Pushed by a greased cam and returned by a spring, this part grips wires of 0.8 to 4.5 mm against a fixed jaw. Distances count back from the fixed teeth's tips and heights from the plate below: a tunnel 22 mm wide and 15 mm high runs from 6.5 to 36.5 mm, its roof open 19.5 mm wide as far as 20 mm; the cam's rim, 2 to 14.8 mm high, moves between 44 and 39 mm; a 3 mm pin that carries the wire stands 6 mm out of the fixed jaw at a height of 17.2 mm, and the 6 mm spring pushes at 8.5 mm. The fixed teeth are 10 mm wide, with 90 degree grooves 0.5 mm deep every 1.25 mm, one in the middle; the cam pushes with up to 4,000 N, and 300 are needed a year.

The jaw must run from the cam through the tunnel to the wire. At 39 mm long it closes fully and opens to 5 mm.

Its base is 21.94 mm wide and 14.75 mm high, for close guidance at the sides. The front rises to 19 mm, and the toothed post on it to 32 mm. The thickest wire presses 6.2 mm above the base, which gives about 4,000 × 6.2 / (18.5 × 12² / 6) = 56 MPa at the foot of that rise.

Eight grooves lie half a pitch from the fixed ones, so crests meet grooves and thin wires are still gripped. A 3.6 mm hole takes in the wire's pin. Wide open, the pin still reaches 1 mm into it, so a wire cannot drop between the jaws. A 7 mm pocket holds the spring.

Teeth and cam face must resist wear, so the jaw is milled from O1, hardened to 58 HRC, then ground at its sides and where the cam bears. Except in the tooth grooves and the pin's hole, inside corners have 0.5 mm radii against quench cracks. It is nickel plated and baked.

The model, in FreeCAD:

```python
"""Sliding jaw."""

import FreeCAD as App
import Part
from FreeCAD import Vector

EDGE = 0.3
SHEET = 1.5
DECK_H = 60
COVER_GAP = 0.8  # from the housing's deck up to the plate that the jaw slides on
TURRET_H = 28
TURRET_FOOT = DECK_H + 5
SLOT_DEPTH = 12
CLAMP_H = DECK_H + COVER_GAP + SHEET
TUNNEL_W = 22
TUNNEL_H = 15
JAW_W, JAW_T, JAW_H, JAW_BASE_H = 10, 6, 32, 19
JAW_BACK_T, JAW_BACK_H, JAW_PROUD = 5.5, 28, 2  # the step behind the teeth; the teeth ahead of the base
QUENCH_R = 0.5  # roots of the hardened pieces, against cracks
TEETH_FOOT = 14  # the teeth run on below the wire
REST_PIN = (3, 12)
REST_OUT = 6
REST_HOLE = 3.6
REST_H = TURRET_FOOT + TURRET_H - SLOT_DEPTH - CLAMP_H - REST_PIN[0] / 2  # the pin's top is level with the floor of the slots that hold the wire's other end
TOOTH_PITCH, TOOTH_DEPTH = 1.25, 0.5  # 90 degree grooves, staggered between the jaws
SLIDE_L, SLIDE_STEP, STEP_W, STEP_R = 39, 14, 18.5, 2.5
SLIDE_W, SLIDE_H = TUNNEL_W - 0.06, TUNNEL_H - 0.25  # its sides are ground, its top is not
SPRING_H = 8.5
SPRING_POCKET = 12
SPRING_POCKET_D = 7


def both(size):
    return -size / 2, size / 2


def prism(points, along):
    """A polygon, extruded."""
    return Part.Face(Part.makePolygon(points + points[:1])).extrude(along)


def bore(d, depth, z):
    """A hole from y = 0 toward -y."""
    return Part.makeCylinder(d / 2, depth, Vector(0, 0, z), Vector(0, -1, 0))


def drilled(d, depth, z):
    """A blind hole that ends in the drill's point."""
    point = Part.makeCone(d / 2, 0, 0.3 * d, Vector(0, -depth, z), Vector(0, -1, 0))
    return bore(d, depth, z).fuse(point)


def tooth_grooves(way):
    """Their places along x; the two jaws' lie half a pitch apart."""
    count = round(JAW_W / TOOTH_PITCH) + (way > 0)
    return [(k - (count - 1) / 2) * TOOTH_PITCH for k in range(count)]


def jaw_post(jaw, way, *more_roots):
    """The serrated post and the step behind it: tips on y = 0, the metal toward +y (1) or -y (-1)."""
    back = JAW_T + JAW_BACK_T
    profile = [
        (0, TEETH_FOOT),
        (0, JAW_H),
        (JAW_T, JAW_H),
        (JAW_T, JAW_BACK_H),
        (back, JAW_BACK_H),
        (back, JAW_BASE_H),
        (JAW_PROUD, JAW_BASE_H),
        (JAW_PROUD, TEETH_FOOT),
    ]
    post = prism([Vector(-JAW_W / 2, way * y, z) for y, z in profile], Vector(JAW_W, 0, 0))
    jaw = jaw.fuse(post).removeSplitter()

    sides = [(x, way * y, z) for x in both(JAW_W) for y, z in ((JAW_T, JAW_BASE_H), (JAW_PROUD, REST_H))]
    roots = [(0, way * JAW_T, JAW_BACK_H), (0, way * JAW_PROUD, TEETH_FOOT), *sides, *more_roots]
    vertices = [Part.Vertex(*point) for point in roots]
    jaw = jaw.makeFillet(QUENCH_R, [min(jaw.Edges, key=lambda e: e.distToShape(v)[0]) for v in vertices])

    grooves = []
    for x in tooth_grooves(way):
        corners = [
            Vector(x + TOOTH_DEPTH, 0, TEETH_FOOT),
            Vector(x, TOOTH_DEPTH, TEETH_FOOT),
            Vector(x - TOOTH_DEPTH, 0, TEETH_FOOT),
            Vector(x, -TOOTH_DEPTH, TEETH_FOOT),
        ]
        grooves.append(prism(corners, Vector(0, 0, JAW_H - TEETH_FOOT)))
    return jaw.cut(grooves)


slide = Part.makeBox(SLIDE_W, SLIDE_L - JAW_PROUD, SLIDE_H, Vector(-SLIDE_W / 2, -SLIDE_L, 0))
step = Part.makeBox(STEP_W, SLIDE_STEP - JAW_PROUD, JAW_BASE_H, Vector(-STEP_W / 2, -SLIDE_STEP, 0))
corners = [
    e for e in step.Edges
    if abs(e.CenterOfMass.x) > STEP_W / 2 - EDGE and e.CenterOfMass.y < -SLIDE_STEP + EDGE
]
step = step.makeFillet(STEP_R, corners)
jaw = slide.fuse(step).removeSplitter()

foot = [
    e for e in jaw.Edges
    if abs(e.CenterOfMass.z - SLIDE_H) < EDGE and -SLIDE_STEP - EDGE < e.CenterOfMass.y < -JAW_T
]
jaw = jaw.makeFillet(QUENCH_R, foot)
jaw = jaw_post(jaw, -1, (0, -JAW_T - JAW_BACK_T, JAW_BASE_H))

pocket = bore(SPRING_POCKET_D, SPRING_POCKET, SPRING_H)
pocket = pocket.makeFillet(QUENCH_R, [e for e in pocket.Edges if e.CenterOfMass.y < -SPRING_POCKET + EDGE])
jaw = jaw.cut(pocket)
jaw = jaw.cut(drilled(REST_HOLE, REST_OUT + 1, REST_H))

result = jaw
Part.show(result)
```
